Seven push buttons work a compressor's controller. Operators have oily hands and the room can reach 40 °C. Heights are from the front of the circuit board, places from the middle button.

- Open contact pairs lie on the board in a row, 19 mm apart, from −57 to 57. Each button must bridge its own pair and spring back.
- The front surface of the controller is 12 mm up, with a Ø9.6 hole over each pair.
- On the back of that front, a round sleeve surrounds each hole: inner radius 6.5, outer radius 7.7, ending 1.2 mm above the board.
- Screw bosses stand on the board beside the row, from 8.1 mm off its centre line, and at its two ends, from 69.4 mm off the middle button.
- Dirt and moisture that enter a hole must not reach the contacts.
- 600 sets a year.

Springs, buttons and seals can be one piece if it is elastic. It is compression moulded in silicone, as a mat of 133 × 16 × 1.5 mm with seven keys.

The sleeves end 1.2 mm above the board, so they pinch the mat by 0.3 mm and seal round every key. The 16 mm width just covers their 15.4 mm and stays clear of the bosses.

Each key is Ø9 at its foot and narrows to Ø8.8, which leaves nearly 0.4 mm all round in its hole. It stands on a thin cone with a wall of about 0.6 mm, which folds under the finger and pushes back. Inside the cone hangs a pill, 1 mm above the board, and carbon printed on it bridges the contacts.

The key is 13 mm high. It stands 1 mm out of the front at rest, and is flush when the pill touches, so the finger feels the end of the stroke. The shank narrows slightly to leave the mould.

The mat is pinched on the board all round each key. In a closed hollow, the stroke would squeeze the air from 0.23 to 0.15 ml, which would add up to 4.6 N to the push. So the mat's underside has grooves 1 mm wide from each hollow to the next, but none to the edge. The seven hollows share their air, which adds less than 0.5 N, and dirt still stays out.

The sleeves cross these grooves and press the mat 0.3 mm down into them, and the silicone bulges in from the sides as well. A depth of 0.5 mm could close up, so the grooves are 0.8 mm deep. That leaves 0.7 mm of mat above them for the sleeves to seal on.

CAD program (CadQuery, mm):

```python
"""Keypad. Each key stands on a thin cone, with its contact pill 1 mm above the board.

z = 0 is the front of the board; the middle key stands at x = 0, y = -37.
"""

import cadquery as cq

BEZEL_PROUD = 8
KEY_D, KEY_PITCH, KEY_ROW = 9, 19, -37
BUTTONS = [(KEY_PITCH * k, KEY_ROW) for k in range(-3, 4)]
BOARD_TOP = -4
KEY_MAT_T = 1.5
KEY_MAT_W = 16
GROOVE_W, GROOVE_DEPTH = 1, 0.8  # deep enough to stay open where the sleeves pinch the mat


def turned(profile):
    """Revolves (radius, height) about the Z axis."""
    return cq.Workplane("XZ").polyline(profile).close().revolve(360, (0, 0, 0), (0, 1, 0))


def at_buttons(body):
    return cq.Workplane("XY").pushPoints(BUTTONS).eachpoint(lambda loc: body.val().moved(loc))


high, r = BEZEL_PROUD - BOARD_TOP + 1, KEY_D / 2

key = (
    turned([(0, KEY_MAT_T), (r + 1.8, KEY_MAT_T), (r, KEY_MAT_T + 1.8), (r - 0.1, high), (0, high)])
    .faces(">Z")
    .edges()
    .fillet(1)
)
hollow = turned([(0, 0), (r + 1.5, 0), (r + 1.5, 1), (r - 0.3, 2.8), (2.4, 2.8), (2.2, 1), (0, 1)])
# One cut from the first hollow to the last, below the pills, lets the keys share their air
groove = cq.Workplane("XY", origin=(0, KEY_ROW, 0)).rect(KEY_PITCH * (len(BUTTONS) - 1), GROOVE_W).extrude(GROOVE_DEPTH)

keypad = (
    cq.Workplane("XY", origin=(0, KEY_ROW, 0))
    .rect(KEY_PITCH * len(BUTTONS), KEY_MAT_W)
    .extrude(KEY_MAT_T)
    .edges("|Z")
    .fillet(3)
    .union(at_buttons(key))
    .cut(at_buttons(hollow))
    .cut(groove)
)

result = keypad
```
